- Body of an oil damper that brakes a circuit breaker's main shaft over the last 10 mm of opening. Braking must tighten as the shaft slows.
- Datum: top of the steel shelf that it stands on, 12.7 thick, with an 11 hole under the axis. The shelf ends 21.6 behind the axis.
- Piston: 25.94 across, 6 thick. Its underside travels from 43 down to 33, pushed with up to 5.8 kN.
- Under the piston: a 12 tail reaching 4.9 down, and a clip 20 across, its underside 2.8 down. A return spring 16 across presses on the clip and needs 9.7 of length with the piston down.
- Cap: an M30 x 1.5 plug reaching down to 53. Its lid seals on a copper ring, 30 x 36 x 2, with the ring's underside at 66.
- Mineral oil, -5 °C and up; 10,000 strokes.
- 1,000 a year.

Braking comes from oil squeezed past the piston, so I taper the bore. It narrows from 26.35 near the cap to 26.0 at 34.5 above the foot. The gap at the piston's lower edge shrinks from 0.11 to 0.03 on the way down.

5,800 N on a 26 bore is 11 MPa, or 110 bar. The wall is about 5.75 thick there, which counts as a thick wall on this bore. The stress is highest at the bore, 11 × (37.5² + 26²)/(37.5² − 26²) = 31 MPa, little for C45. The outside of 37.5 gives the copper ring a full seat and stays on the shelf.

The bore's floor lies only 1.2 under the lowered clip. A well 18 across and 8.5 deep makes room for the pressed spring and the tail.

The body is turned from bar. Bore, cap thread and sealing face are cut in one chucking, so that the cap holds the piston's rod in line with the bore. An undercut ends the thread. The foot is tapped M10 for one bolt from below, which only clamps: the blow goes straight into the shelf.

The model, in CadQuery:

```python
"""Damper cylinder. The bore narrows downward, so that the gap round the piston throttles harder as the main shaft slows: 5.7 kN at most, and under 2 J is left for the stop."""

import cadquery as cq

PITCHES = {3: 0.5, 4: 0.7, 5: 0.8, 6: 1, 8: 1.25, 10: 1.5, 12: 1.75, 16: 2, 20: 2.5}  # ISO 261, coarse
TAP_DRILL = {3: 2.5, 4: 3.3, 5: 4.2, 6: 5, 8: 6.8, 10: 8.5, 12: 10.2, 16: 14, 20: 17.5}
POINT, TAP_RUN_OUT = 0.3, 2  # a drill's point, in diameters; the plain hole under a blind thread, in pitches
DAMPER_D = 37.5
DAMPER_BORE = 26
DAMPER_H = 68
DAMPER_FLOOR = 29
DAMPER_WELL = 8.5
WELL_D = 18
DAMPER_PLUG = 15
DAMPER_FLARE = 0.35
FLARE_FROM = 34.5
DAMPER_THREAD, DAMPER_RELIEF, DAMPER_RING = (30, 1.5), 3, (30.2, 36, 2)  # DIN 7603 copper ring
DAMPER_UNDERCUT, DAMPER_FOOT = DAMPER_H - DAMPER_PLUG - 0.5, (10, 12.5)


def turned(points):
    """A round piece from half its section (radius, height)."""
    return cq.Workplane("XZ").polyline(points).close().revolve(360, (0, 0), (0, 1))


def tapped_hole(d, deep):
    """A blind thread from z = 0 upward, with the tap drill's run-out and point."""
    core, floor = TAP_DRILL[d], deep + TAP_RUN_OUT * PITCHES[d]
    return turned([(0, 0), (d / 2, 0), (d / 2, deep), (core / 2, deep), (core / 2, floor), (0, floor + POINT * core)])


mouth, relief, (d, _) = DAMPER_H - DAMPER_RING[2], DAMPER_UNDERCUT, DAMPER_THREAD

thread = turned([
    (0, relief),
    ((d + 0.3) / 2, relief),
    ((d + 0.3) / 2, relief + DAMPER_RELIEF),
    (d / 2, relief + DAMPER_RELIEF),
    (d / 2, mouth),
    (0, mouth),
])
bore = turned([
    (0, DAMPER_FLOOR),
    (DAMPER_BORE / 2, DAMPER_FLOOR),
    (DAMPER_BORE / 2, FLARE_FROM),
    ((DAMPER_BORE + DAMPER_FLARE) / 2, relief),
    (0, relief),
])
well = cq.Workplane("XY", origin=(0, 0, DAMPER_FLOOR)).circle(WELL_D / 2).extrude(-DAMPER_WELL)

result = (
    cq.Workplane("XY")
    .circle(DAMPER_D / 2)
    .extrude(mouth)
    .edges("%CIRCLE")
    .chamfer(0.5)
    .cut(thread)
    .cut(bore)
    .cut(well)
    .cut(tapped_hole(*DAMPER_FOOT))
)
```
